This lid closes the cover over a robot's arm drive and must let 45 m³/h of cooling air in and out. Datum: the drive's axis seen from above (y along it), with z from the underside of the robot's base plate.

- Bowl below: its rim at z 0 is 92 from the axis at y 150 and 113 at y 262, with a round nose ending at y 403.
- Base plate: 18 thick, its edge straight at y 149 from x −106 to 73, where it turns back by 60° with a radius of 20.
- Cables leave over the plate in a rubber gland: an arch of radius 21.7 about x −44, z 18.
- M4 screws go down into the bowl at (±94, 228) and (0, 387), through bosses Ø16.
- Fan 92 square and 25 thick, with a 10 mm filter on top, centred at y 300; screws on an 82.5 square.
- Warm air must not return to the inlet.
- Lifted off for cleaning; 450 a year.

White ABS with a 3 mm wall is vacuum formed, and all openings are routed or drilled afterwards, which suits 450 a year. The sides slope 28° and the edges are rounded by 6, so the lid leaves its mould easily. The end wall leans only 3°, which still frees it from the mould, and follows the plate's edge with a gap of 0.5 at the plate's underside and 1.4 at its top.

The top lies at 61. Wall, filter and fan take 38 of that, so the fan blows from 23 above the rim. Over it are seven slots of 6 × 80, about 3,300 mm² in all, through which the air enters at 3.8 m/s.

It leaves by ten louvres of 6 × 50 near the plate, from y 168 to 216. They start 40 from the inlet and lean 45° away from it.

The arch has radius 22 and is open below, so the lid drops over the gland and the cables stay where they are. The three Ø11 holes let a key reach the screws deep in their bosses. The fan's four holes are countersunk.

The model, in FreeCAD:

```python
"""Pod lid."""

import math
import FreeCAD as App
import Part
from FreeCAD import Vector


def sin(angle):
    return math.sin(math.radians(angle))


def cos(angle):
    return math.cos(math.radians(angle))


def tan(angle):
    return math.tan(math.radians(angle))


def polar(radius, angles):
    return [(radius * cos(a), radius * sin(a)) for a in angles]


SHOULDER_R, SHOULDER_DROP = 168, 75  # shoulder axes from the centre, and under the plate's top
CORNERS = (45, 135, 225, 315)
PLATE_T, LOBE_END, LOBE_R, LOBE_SHOULDER, LOBE_CUT, LOBE_CORNER_R = 18, 149, 268, 103, 30, 20
ARCH_X, ARCH_R = -44, 22  # cable exit in each lid
SEAM = SHOULDER_DROP - PLATE_T  # the plate's underside, where bowl and lid meet
POD_START, POD_NECK_R, POD_NECK_FLARE, POD_NECK_END = 44, 76, 3, 98
POD_WAIST_R, POD_FLARE, POD_R, POD_BELLY_R, POD_NOSE_R = 120, 13, 110, 180, 100
POD_WALL = 3
POD_GAP = 0.2
POD_DRAFT = 3
POD_RIM = SEAM * tan(POD_DRAFT)
LID_H, LID_SLOPE, LID_EDGE_R, LID_GAP = 61, 28, 6, 0.5
LID_SCREW_Y, LID_SCREW_IN, LID_HOLE_D = 228, 16, 11
FAN_Y, VENT_W, INLET_PITCH, INLET_SLOTS, INLET_L = 300, 6, 10, 7, 80  # a fan under each lid draws through a filter and blows down on the servo
OUTLET_Y, OUTLET_PITCH, OUTLET_ROWS, OUTLET_X, OUTLET_L, OUTLET_LEAN, OUTLET_DEEP = 168, 12, 5, 28, 50, 45, 8  # louvres near the plate throw the warm air away from the inlet
FAN_PITCH = 82.5
FAN_SCREW = (4.8, 20, 7, 5)


def on_arc(centre, radius, heading):
    """The point of an arc of the pod's plan at which its side flares by heading."""
    return (centre[0] + radius * cos(heading), centre[1] - radius * sin(heading))


WAIST = on_arc((POD_NECK_R + (POD_NECK_END - POD_START) * tan(POD_NECK_FLARE), POD_NECK_END), POD_WAIST_R, POD_NECK_FLARE)
FLARE_FROM = on_arc(WAIST, -POD_WAIST_R - POD_BELLY_R, POD_FLARE)
BELLY = (POD_R - POD_BELLY_R, FLARE_FROM[1] + (POD_R - POD_BELLY_R - FLARE_FROM[0]) / tan(POD_FLARE))
NOSE_HEADING = -math.degrees(math.acos((POD_BELLY_R - POD_R) / (POD_BELLY_R - POD_NOSE_R)))
NOSE = on_arc(BELLY, POD_BELLY_R - POD_NOSE_R, NOSE_HEADING)
LID_SCREW_HEADING = math.degrees(math.asin((BELLY[1] - LID_SCREW_Y) / (POD_BELLY_R + POD_RIM - LID_SCREW_IN)))
LID_SCREW_X = on_arc(BELLY, POD_BELLY_R + POD_RIM - LID_SCREW_IN, LID_SCREW_HEADING)[0]
NOSE_SCREW_R = POD_NOSE_R + POD_RIM - LID_SCREW_IN
LID_SCREWS = [Vector(LID_SCREW_X, LID_SCREW_Y, 0), Vector(0, NOSE[1] + NOSE_SCREW_R, 0), Vector(-LID_SCREW_X, LID_SCREW_Y, 0)]
GLAND = App.Placement(Vector(ARCH_X, LOBE_END + LID_GAP, 0), App.Rotation(Vector(1, 0, 0), 90 - POD_DRAFT))  # on the lid's end wall
FAN_HOLES = polar(FAN_PITCH / 2 / cos(45), CORNERS)
FAN_SCREWS = [Vector(x, FAN_Y + y, LID_H) for x, y in FAN_HOLES]
INLETS = [App.Placement(Vector(INLET_PITCH * (k - (INLET_SLOTS - 1) / 2), FAN_Y, LID_H), App.Rotation(Vector(0, 0, 1), 90))
          for k in range(INLET_SLOTS)]
OUTLETS = [App.Placement(Vector(side * OUTLET_X, OUTLET_Y + row * OUTLET_PITCH, LID_H), App.Rotation(Vector(1, 0, 0), OUTLET_LEAN))
           for row in range(OUTLET_ROWS) for side in (-1, 1)]


def pod_plan(inset, start, z):
    """The pod seen from above: flaring sides, belly and nose, as edges at height z."""
    headings = (POD_FLARE, (POD_FLARE + NOSE_HEADING) / 2, NOSE_HEADING)
    belly = [Vector(*on_arc(BELLY, POD_BELLY_R - inset, h), z) for h in headings]
    neck = Vector(belly[0].x - (belly[0].y - start) * tan(POD_FLARE), start, z)
    tip = Vector(0, NOSE[1] + POD_NOSE_R - inset, z)
    left = [Vector(-p.x, p.y, z) for p in belly]
    left_neck = Vector(-neck.x, start, z)
    return [
        Part.makeLine(neck, belly[0]),
        Part.Arc(*belly).toShape(),
        Part.Arc(belly[2], tip, left[2]).toShape(),
        Part.Arc(left[2], left[1], left[0]).toShape(),
        Part.makeLine(left[0], left_neck),
        Part.makeLine(left_neck, neck),
    ]


def lobe_plan(clear, z):
    """The end of the plate's lobe, grown by clear, as edges at height z."""
    end, radius = LOBE_END + clear, LOBE_CORNER_R + clear
    corner = LOBE_R - (LOBE_END - LOBE_SHOULDER) * tan(LOBE_CUT) - SHOULDER_R + clear * tan(45 - LOBE_CUT / 2)
    centre = Vector(corner - radius * tan(45 - LOBE_CUT / 2), end - radius, z)
    arc = [centre + Vector(x, y, 0) for x, y in polar(radius, (LOBE_CUT, 45 + LOBE_CUT / 2, 90))]
    foot = Vector(corner + end * tan(LOBE_CUT), 0, z)
    far_end, far_foot = Vector(-200, end, z), Vector(-200, 0, z)
    return [
        Part.makeLine(foot, arc[0]),
        Part.Arc(*arc).toShape(),
        Part.makeLine(arc[2], far_end),
        Part.makeLine(far_end, far_foot),
        Part.makeLine(far_foot, foot),
    ]


def sloped(bottom, top):
    """A block with leaning sides between two parallel outlines."""
    faces = [Part.Face(Part.Wire(bottom)), Part.Face(Part.Wire(top))]
    for low, high in zip(bottom, top):
        a, b = low.valueAt(low.FirstParameter), low.valueAt(low.LastParameter)
        c, d = high.valueAt(high.LastParameter), high.valueAt(high.FirstParameter)
        if isinstance(low.Curve, Part.Circle):
            sweep = math.degrees(low.LastParameter - low.FirstParameter)
            faces.append(Part.makeLine(a, d).revolve(low.Curve.Center, low.Curve.Axis, sweep))
        else:
            faces.append(Part.Face(Part.makePolygon([a, b, c, d, a])))
    return Part.makeSolid(Part.Shell(faces))


def lid_body(inset):
    """The lid as a solid with round edges; its end wall follows the plate's lobe."""
    clear, skirt = LID_GAP + LID_EDGE_R, -20
    pod = sloped(*[pod_plan(LID_EDGE_R / cos(LID_SLOPE) - POD_RIM + z * tan(LID_SLOPE), POD_START, z)
                   for z in (skirt, LID_H - LID_EDGE_R)])
    lobe = sloped(*[lobe_plan(clear + z * tan(POD_DRAFT), z) for z in (skirt - 1, LID_H)])
    core = pod.cut(lobe).Solids[0]
    body = core.makeOffsetShape(LID_EDGE_R - inset, 1e-4, inter=True)
    return Part.makeSolid(body.Shells[0])


def arch(radius, foot, depth):
    """A round-topped opening, depth each way from its plane."""
    a, b = Vector(-radius, foot, -depth), Vector(radius, foot, -depth)
    c, d = Vector(radius, PLATE_T, -depth), Vector(-radius, PLATE_T, -depth)
    outline = Part.Wire([
        Part.makeLine(a, b),
        Part.makeLine(b, c),
        Part.Arc(c, Vector(0, PLATE_T + radius, -depth), d).toShape(),
        Part.makeLine(d, a),
    ])
    return Part.Face(outline).extrude(Vector(0, 0, 2 * depth))


def slot(length, width, bottom, top):
    """A slot along x with round ends."""
    x, r = (length - width) / 2, width / 2
    a, b = Vector(-x, -r, bottom), Vector(x, -r, bottom)
    c, d = Vector(x, r, bottom), Vector(-x, r, bottom)
    outline = Part.Wire([
        Part.makeLine(a, b),
        Part.Arc(b, Vector(x + r, 0, bottom), c).toShape(),
        Part.makeLine(c, d),
        Part.Arc(d, Vector(-x - r, 0, bottom), a).toShape(),
    ])
    return Part.Face(outline).extrude(Vector(0, 0, top - bottom))


lid = lid_body(0).cut(lid_body(POD_WALL))
lid = lid.common(Part.makeBox(600, 600, 100, Vector(-300, 0, POD_GAP)))

cuts = [arch(ARCH_R, -10, POD_WALL + 1).transformed(GLAND.toMatrix())]
cuts += [Part.makeCylinder(LID_HOLE_D / 2, LID_H, screw) for screw in LID_SCREWS]
cuts += [slot(INLET_L, VENT_W, -POD_WALL - 1, 0).transformed(inlet.toMatrix()) for inlet in INLETS]
cuts += [slot(OUTLET_L, VENT_W, -OUTLET_DEEP, OUTLET_DEEP).transformed(outlet.toMatrix()) for outlet in OUTLETS]
for screw in FAN_SCREWS:
    hole = Part.makeCylinder(FAN_SCREW[3] / 2, POD_WALL + 1, screw, Vector(0, 0, -1))
    sink = Part.makeCone(FAN_SCREW[2] / 2, 0, FAN_SCREW[2] / 2, screw, Vector(0, 0, -1))
    cuts.append(hole.fuse(sink))

for tool in cuts:
    lid = lid.cut(tool)

result = lid.removeSplitter()
Part.show(result)
```
